A stepper motor hangs shaft-down over a plate and drives a toothed belt: HTD, 5 mm pitch, 9 mm wide. Design its pulley.

Heights are from the plate. The belt's middle runs at 42 mm. On either side of the pulley the belt's back runs over an idler, whose rims keep the belt between 36.5 and 47.5 mm. The motor's face is at 62 mm and its register, 38.1 mm across, comes 1.6 mm lower. The motor sits on a 4 mm sheet whose underside is at 58 mm, with a 38.4 mm hole round the register. The shaft is 8 mm, has a flat 0.7 mm deep, and ends at 38 mm.

The belt turns wheels of 60 teeth, which must run at 200 rpm when the motor runs at 600. Motor torque peaks at 1.2 N m. The fitter reaches the pulley from the front, below the sheet. 400 a year.

600 rpm to 200 rpm with 60 teeth on the wheel means 20 teeth here, 30.7 mm across the tips. At 1.2 N m the belt pulls 1.2 / 0.0159 = 75 N, which is light for a 9 mm belt.

The toothed length is 11 mm, from 36.5 to 47.5 mm, so the belt has 1 mm to wander on each side. A rim 1.5 mm thick stands above the teeth. The lower end is open, so the groove cutter can run in from there; the idlers' lower rims keep the belt from running off it.

Above the rim a 22 mm hub carries an M4 set screw at 53.5 mm, on the shaft's flat and clear of the belt. The hub ends at 58 mm, 2.4 mm short of the motor's register. That gives the 8 mm reamed bore 20 mm of shaft.

6061 bar turns and mills quickly and keeps the rotor light. Bore and blank are made on the lathe, then the grooves are milled.

The model, in CadQuery:

```python
"""Motor pulley."""

import math
import cadquery as cq

BELT_PITCH = 5
BELT_LINE = 0.57
TEETH_L = 11
RIM_T = 1.5
GROOVE_DEPTH, GROOVE_R, GROOVE_FLANK, GROOVE_TIP = 2.2, 1.6, math.radians(6), 0.5  # ISO 13050 H5M
MOTOR_TEETH = 20
HIGH_TEETH = 36.5


def tip_r(teeth):
    return teeth * BELT_PITCH / (2 * math.pi) - BELT_LINE


def belt_groove(teeth, z):
    """One HTD 5M groove, on +x."""
    centre = cq.Vector(tip_r(teeth) - GROOVE_DEPTH + GROOVE_R, 0)
    along = cq.Vector(math.cos(GROOVE_FLANK), math.sin(GROOVE_FLANK))
    across = cq.Vector(-math.sin(GROOVE_FLANK), math.cos(GROOVE_FLANK))
    start, reach = centre + across * (GROOVE_R + GROOVE_TIP), tip_r(teeth) - GROOVE_TIP
    tip = start + along * (math.sqrt(reach ** 2 - start.dot(across) ** 2) - start.dot(along))
    middle = centre + (across - cq.Vector(1, 0)).normalized() * GROOVE_R
    foot, head = centre + across * GROOVE_R, tip - across * GROOVE_TIP
    land = tip.normalized() * tip_r(teeth)
    return (
        cq.Workplane("XY", origin=(0, 0, z))
        .moveTo(centre.x - GROOVE_R, 0)
        .threePointArc((middle.x, middle.y), (foot.x, foot.y))
        .lineTo(head.x, head.y)
        .tangentArcPoint((land.x, land.y), relative=False)
        .lineTo(land.x + 1, land.y)
        .lineTo(land.x + 1, 0)
        .mirrorX()
        .extrude(TEETH_L)
    )


MOTOR_HUB = 22
MOTOR_HUB_TOP = 58
MOTOR_SET_SCREW_Z = (HIGH_TEETH + TEETH_L + RIM_T + MOTOR_HUB_TOP) / 2

r, rim, hub = tip_r(MOTOR_TEETH), HIGH_TEETH + TEETH_L, MOTOR_HUB / 2
pulley = (
    cq.Workplane("XZ")
    .polyline([
        (4, HIGH_TEETH), (r, HIGH_TEETH), (r, rim), (r + 2.5, rim), (r + 2.5, rim + RIM_T),
        (hub, rim + RIM_T), (hub, MOTOR_HUB_TOP), (4.4, MOTOR_HUB_TOP), (4, MOTOR_HUB_TOP - 0.4),
    ])
    .close()
    .revolve(360, (0, 0, 0), (0, 1, 0))
)

# with a land on +x
groove = belt_groove(MOTOR_TEETH, HIGH_TEETH)
for i in range(MOTOR_TEETH):
    pulley = pulley.cut(groove.rotate((0, 0, 0), (0, 0, 1), (i + 0.5) * 360 / MOTOR_TEETH))

set_screw = cq.Workplane("XZ", origin=(0, 0, MOTOR_SET_SCREW_Z)).circle(4 / 2).extrude(MOTOR_HUB)  # M4

result = pulley.cut(set_screw)
```
